Roof of a folding camera quadcopter, and the face buyers see first: think of a car's bonnet. Datum: ground under mid-body, z up, nose to −y, mm.

- Chassis rim at z 24: y −71.6 to 70.3, half width 32.8 at the shoulders (y −42, 46), 29.7 at y 1. Locating tabs stand 1.2 inside it.
- 1.4 screws rise 3 above chassis faces at z 25.3: (±26.5, −43), (±24.5, 14), (±26.5, 43); and 5 above faces at z 20: (±12.5, −62), (±12.5, 58.5).
- Button at (0, 22.5): 9.6 across, top at 35.2; its 11.6 flange tops out at 32.6.
- Camera axles, 3 thick, at y −63.3, z 10.8, x ±5.5 to 6.8, in bearings open above and behind. Stop their 1.8 pegs at y −59, z 12.5.
- Leads reach z 29 near the midline.

Let out 1 W of heat and let in air for a barometer. 200,000 a year.

The shell must look good, close the body and hold the camera's axles down, all in one piece. At this volume that means injection moulding, in ABS for its finish and toughness, with 1 mm walls.

The tool parts at the rim and opens along z. Everything inside therefore points down: ten screw bosses of 3.2 mm with 1.1 mm pilots, the button's collar, and two legs at the nose. Each leg covers an axle, reaches down behind it, and ends in a step that the stop peg meets.

Pilots that ended just past the screws would leave the bosses solid above them, for 5 mm at the tail. Up to 3.4 mm of plastic would then back a 1 mm face, and the roof would show sink marks. The pilots therefore run on up to the roof's inner face, about z 30.7 at the tail, and the bosses meet the roof as tubes with walls of 1.1 to 1.2 mm. The tail's two core pins stand nearly 11 mm long, ten times their thickness, and the melt may bend them, so the pins are hardened inserts that can be changed singly.

The legs are 1.4 mm thick at the root, because they must taper to release. They and the boss walls still leave faint marks, so the cavity has a fine matt texture to hide them. It stops 0.3 mm short of the rim, where the wall is too upright to release it.

A raised tongue and a sunk tail panel give the bonnet its lines. Their flanks lean 35 degrees, so they release from the cavity. The panel is pierced by upright holes of 1.0 and 1.3 mm, which let out heat and let in air without side cores.

The collar's bore is 10.1 mm, 0.25 mm clear of the button all round. It ends at z 33, 0.4 mm above the flange, so the shell never holds the switch pressed.

CAD program (FreeCAD, mm):

```python
"""Top shell."""

import math
import FreeCAD as App
import Part
from FreeCAD import Vector

WALL, DRAFT, RIB_DRAFT = 1.0, 1.0, 0.6
SIDES = (1, -1)
PILOT_D = 1.1
BOSS_D = 3.2
LEAD_IN = 0.3
SEAM = 24
HALF_WIDTH, NOSE, TAIL = 33, -71.8, 70.5
OUTLINE = [(0, NOSE), (4.5, -71.2), (10, -69.8), (17, -68.4), (23, -66.9), (27.3, -64.4), (30.6, -60.2), (32.3, -54), (HALF_WIDTH, -42), (32.6, -30), (31.4, -18),
           (30.2, -7), (29.9, 1), (30.5, 10), (31.9, 22), (32.8, 35), (HALF_WIDTH, 46), (32.2, 56), (29.7, 62.2), (25.3, 66.1), (18, 68.7), (9, 70.1), (0, TAIL)]
SHELF_SCREWS, SHELF_SEAT = [(26.5, -43), (24.5, 14), (26.5, 43)], 24.3
END_SCREWS, END_SEAT = [(12.5, -62), (12.5, 58.5)], 19
CROWN_X = (0, 8, 16, 20.5, 25.5, 30, 35)
CROWN = {-74: (26.5, 25.5, 25.3, 25.2, 25.1, 25.0, 24.9),
         -66: (28.1, 27.2, 26.3, 25.9, 26.0, 25.6, 25.1),
         -56: (29.9, 29.4, 28.2, 27.8, 29.5, 28.4, 26.4),
         -46: (31.6, 31.2, 29.9, 29.4, 31.8, 30.3, 27.4),
         -36: (33.1, 32.7, 31.4, 30.5, 32.3, 30.8, 27.8),
         -24: (34.3, 33.9, 32.6, 31.1, 30.9, 29.4, 27.1),
         -10: (35.0, 34.7, 33.5, 31.6, 29.8, 28.4, 26.7),
         5: (35.2, 34.9, 33.8, 31.9, 30.0, 28.6, 27.0),
         22: (35.1, 34.8, 33.7, 32.2, 30.8, 29.5, 27.9),
         40: (34.6, 34.3, 33.3, 32.3, 31.4, 30.3, 28.8),
         56: (32.7, 32.5, 31.9, 31.4, 30.6, 29.6, 28.3),
         73: (29.7, 29.5, 29.0, 28.6, 28.1, 27.6, 27.0)}
EDGE_RADIUS = {-73: 1.3, -66: 1.5, -58: 3.2, -40: 3.6, 0: 3.2, 50: 4, 72: 4.5}
TONGUE = [(0, -62.3), (5, -60.6), (8, -55), (8.9, -47), (10.4, -38), (13, -27), (16, -14)]
TONGUE_RISE = {-66: 0.9, -50: 0.9, -36: 0.6, -24: 0.1, -12: -0.6}
PANEL = [(0, 57.6), (10, 57.3), (17.5, 55.8), (21.6, 52), (23.4, 45), (24.4, 30), (24.8, 4)]
PANEL_DEPTH = {2: -0.6, 16: 0.1, 30: 0.7, 45: 1.3, 64: 1.5}
STEP_LEAN = 35
VENT_D, VENT_PITCH, VENT_START = (1.0, 1.3), 2.5, 32  # at the edge of the field, and within it
VENT_ROWS = [(8, 8), (7, 7), (6, 8), (5, 7), (0, 8), (1, 7), (0, 8), (1, 7), (0, 6), (1, 5)]  # first and last column on each side
BUTTON_Y = 22.5
BUTTON_D = 9.6
BUTTON_PLAY = 0.5
BUTTON_TOP = 35.2
BUTTON_SEAT = 33
CAMERA_AT, CAMERA_TILT = (0, -63.3, 10.8), 30
DRUM_HALF = 4.7
STUB_D = 3
TOE_W = 1.7
STOP_PEG_D = 1.8
STOP_PEG_R = 4.6
STOP_PEG_ANGLE = -8
CAMERA_CORD, RING_SQUEEZE = 1, 0.2  # O-rings give the camera its friction
CHEEK_X = DRUM_HALF + CAMERA_CORD * (1 - RING_SQUEEZE)


def tan(degrees):
    return math.tan(math.radians(degrees))


def polar(radius, degrees, centre=(0, 0)):
    return centre[0] + radius * math.cos(math.radians(degrees)), centre[1] + radius * math.sin(math.radians(degrees))


def post(d, root, tip, draft=DRAFT, at=(0, 0)):
    """An upright boss or core pin: d across at its tip, and wider by the draft at its root."""
    way, high = math.copysign(1, tip - root), abs(tip - root)
    base, axis = Vector(at[0], at[1], root), Vector(0, 0, way)
    return Part.makeCone(d / 2 + high * tan(draft), d / 2, high, base, axis) if draft else Part.makeCylinder(d / 2, high, base, axis)


def lead_in(d, face, way, at=(0, 0)):
    """The chamfer at the mouth of a bore that runs from that face up (way 1) or down (way -1)."""
    return post(d - 0.1, face, face + way * (LEAD_IN + 0.05), 45, at)


def rib(x0, x1, y0, y1, root, tip, draft=0.0):
    """An upright block, x0 to x1 by y0 to y1 at its tip, and wider by the draft at its root."""
    def ring(z, more):
        a, b, c, d = x0 - more, x1 + more, y0 - more, y1 + more
        return Part.makePolygon([Vector(a, c, z), Vector(b, c, z), Vector(b, d, z), Vector(a, d, z), Vector(a, c, z)])
    if not draft:
        return Part.makeBox(x1 - x0, y1 - y0, abs(tip - root), Vector(x0, y0, min(root, tip)))
    return Part.makeLoft([ring(root, abs(tip - root) * tan(draft)), ring(tip, 0)], True, True)


def spline(points, parameters):
    """An edge through the points, with a parameter for each."""
    curve = Part.BSplineCurve()
    curve.interpolate(Points=points, Parameters=[float(p) for p in parameters])
    return curve.toShape()


def fair(table, at):
    """The value of a fair curve through a table of {place: size}."""
    xs, ys = list(table), list(table.values())
    at = min(max(at, xs[0]), xs[-1])
    k = min(sum(x <= at for x in xs), len(xs) - 1) - 1
    slope = lambda i: (ys[min(i + 1, len(xs) - 1)] - ys[max(i - 1, 0)]) / (xs[min(i + 1, len(xs) - 1)] - xs[max(i - 1, 0)])
    h = xs[k + 1] - xs[k]
    t = (at - xs[k]) / h
    return (1 + 2 * t) * (1 - t) ** 2 * ys[k] + t * (1 - t) ** 2 * h * slope(k) + t * t * (3 - 2 * t) * ys[k + 1] + t * t * (t - 1) * h * slope(k + 1)


def outline(z, half_width, nose, tail):
    """One side of the waisted plan, from nose to tail."""
    points = [Vector(x * half_width / HALF_WIDTH, y * (nose / NOSE if y < 0 else tail / TAIL), z) for x, y in OUTLINE]
    steps = [0.0]
    for a, b in zip(OUTLINE, OUTLINE[1:]):
        steps.append(steps[-1] + math.dist(a, b))
    # slopes of the cubic spline that leaves and meets the centre line square, with unit speed
    last = len(points) - 1
    slopes = [Vector(1, 0, 0)] + [Vector(0, 0, 0) for _ in range(last - 1)] + [Vector(-1, 0, 0)]
    for _ in range(50):
        for i in range(1, last):
            a, b = steps[i] - steps[i - 1], steps[i + 1] - steps[i]
            pull = (points[i] - points[i - 1]) * (3 * b / a) + (points[i + 1] - points[i]) * (3 * a / b)
            slopes[i] = (pull - slopes[i - 1] * b - slopes[i + 1] * a) * (0.5 / (a + b))
    poles = [points[0]]
    for i in range(last):
        third = (steps[i + 1] - steps[i]) / 3
        poles += [points[i] + slopes[i] * third, points[i + 1] - slopes[i + 1] * third, points[i + 1]]
    curve = Part.BSplineCurve()
    curve.buildFromPolesMultsKnots(poles, [4] + [3] * (last - 1) + [4], steps, False, 3)
    return curve.toShape()


def crown(x, y, inset=0.0):
    """Height of the top shell's dome and wings, or of what lies so far inside their slopes."""
    return fair({row: fair({-CROWN_X[1]: heights[1], **dict(zip(CROWN_X, heights))}, abs(x)) for row, heights in CROWN.items()}, y) - 1.06 * inset


def mirrored(shape):
    return shape.mirror(Vector(0, 0, 0), Vector(1, 0, 0))


def bonnet(inset=0.0):
    """The top shell before its steps, or what lies so far inside it: a loft through ribs that fan out from the button."""
    foot, ribs, stations = SEAM - inset, 44, 22
    rim = outline(foot, HALF_WIDTH - inset, NOSE + inset, TAIL - inset)
    sections = []
    for along in ((i / ribs) ** 1.15 for i in range(ribs + 1)):
        at = rim.getParameterByLength(rim.Length * along)
        start = rim.valueAt(at)
        start.x = round(start.x, 6)  # the first and last ribs lie on the centre plane
        run = Vector(0, BUTTON_Y, foot) - start
        depth, radius = abs(run.cross(rim.tangentAt(at)).z), fair(EDGE_RADIUS, start.y) * (1 - 0.25 * inset) - 0.15 * inset
        points = []
        for part in (0.94 * (k / stations) * (k / stations + 0.02) for k in range(stations + 1)):
            p, t = start + run * part, depth * part / radius
            top = crown(p.x, p.y, inset)
            points.append(Vector(p.x, p.y, foot + (top - foot) * math.sqrt(1 - math.exp(-2 * t * (1 + t)))))
        under = Vector(points[-1].x, points[-1].y, foot)
        sections.append(Part.Wire([spline(points, range(stations + 1)), Part.makeLine(points[-1], under), Part.makeLine(under, start)]))
    half = Part.makeLoft(sections, True, False, False, 8)
    return half.fuse(mirrored(half))


def relief(edge, lift, way, inset):
    """A step in the crown inside that edge, with leaning flanks: raised by lift (way 1), or the room to sink it by lift (way -1)."""
    reach, low, high, flank_drop = max(x for x, _ in edge) + 2 + inset, SEAM + 3 - inset, BUTTON_TOP + 1.5, inset / math.sin(math.radians(STEP_LEAN))
    end = low + 0.5 if way > 0 else high - 0.5
    sections = []
    for y in (min(lift) + k * (max(lift) - min(lift)) / 10 for k in range(11)):
        top = [Vector(x, y, crown(x, y, inset) + way * fair(lift, y)) for x in (reach * k / 8 for k in range(-8, 9))]
        rim = [top[-1], Vector(reach, y, end), Vector(-reach, y, end), top[0]]
        sections.append(Part.Wire([spline(top, range(len(top)))] + [Part.makeLine(a, b) for a, b in zip(rim, rim[1:])]))
    points = [(-x, y) for x, y in edge[:0:-1]] + edge
    curve = Part.BSplineCurve()
    curve.interpolate([Vector(x, y, 0) for x, y in points])
    line, knots, rings = curve.toShape(), curve.getKnots(), []
    for z in (low, high):
        ring = [Vector(x, y, z) + line.tangentAt(u).cross(Vector(0, 0, 1)) * ((crown(x, y) - flank_drop - z) * tan(STEP_LEAN)) for (x, y), u in zip(points, knots)]
        rings.append(Part.Wire([spline(ring, knots), Part.makeLine(ring[-1], ring[0])]))
    return Part.makeLoft(sections, True, False, False, 8).common(Part.makeLoft(rings, True, True))


def shell_room(inset=0.0):
    """The top shell as a solid with its raised tongue and sunk panel, or what lies so far inside it."""
    room = bonnet(inset).fuse(relief(TONGUE, TONGUE_RISE, 1, inset))
    return room.cut(relief(PANEL, PANEL_DEPTH, -1, inset))


def body_screws():
    """x, y, height of the seat."""
    return [(side * x, y, seat) for spots, seat in ((SHELF_SCREWS, SHELF_SEAT), (END_SCREWS, END_SEAT)) for x, y in spots for side in SIDES]


def vents():
    """x, y and diameter."""
    grid = {(side * k, row) for row, (first, last) in enumerate(VENT_ROWS) for k in range(first, last + 1, 2) for side in SIDES}
    within = lambda k, row: all((k + a, row + b) in grid for a in SIDES for b in SIDES)
    return [(k * VENT_PITCH, VENT_START + row * VENT_PITCH, VENT_D[within(k, row)]) for k, row in sorted(grid | {(0, len(VENT_ROWS) - 1)})]


def make_top_shell():
    cam_y, cam_z = CAMERA_AT[1:]
    high, stub = BUTTON_TOP + 1, STUB_D / 2 + 0.05
    peg_y, peg_z = polar(STOP_PEG_R, STOP_PEG_ANGLE + CAMERA_TILT, (cam_y, cam_z))
    x0, x1 = CHEEK_X + 0.1, CHEEK_X + 0.1 + WALL
    button = (0, BUTTON_Y)

    # the pilots run right up the bosses and only the roof shuts them, so that no solid boss sinks its face
    bosses = [post(BOSS_D, high, seat + WALL, RIB_DRAFT, (x, y)).cut(post(PILOT_D, seat, high + 1, 0, (x, y))) for x, y, seat in body_screws()]
    # legs that shut the camera's bearings and end its tilt
    leg = rib(x0, x1, cam_y - stub + 0.3, peg_y + 1.2, high, cam_z - 1.2, RIB_DRAFT)
    leg = leg.cut(rib(0, 10, cam_y - 5, cam_y + stub, cam_z - 2, cam_z + stub))
    leg = leg.cut(rib(0, 10, cam_y + stub + TOE_W, cam_y + 10, cam_z - 2, peg_z + STOP_PEG_D / 2))
    fittings = post(BUTTON_D + BUTTON_PLAY + 2 * WALL, high, BUTTON_SEAT, at=button).fuse(bosses + [leg, mirrored(leg)])

    shell = shell_room().cut(shell_room(WALL))
    air = rib(-40, 40, NOSE - 5, TAIL + 5, SEAM + 1, high + 1).cut(shell_room(WALL / 2))
    shell = shell.fuse(fittings.cut(air))
    shell = shell.cut(post(BUTTON_D + BUTTON_PLAY, high, SEAM - 2, 0, button))
    shell = shell.cut([post(d, SEAM + 2, high, 0, (x, y)) for x, y, d in vents()])
    return shell.cut(lead_in(BUTTON_D + BUTTON_PLAY, BUTTON_SEAT, 1, button))


result = make_top_shell()
Part.show(result)
```
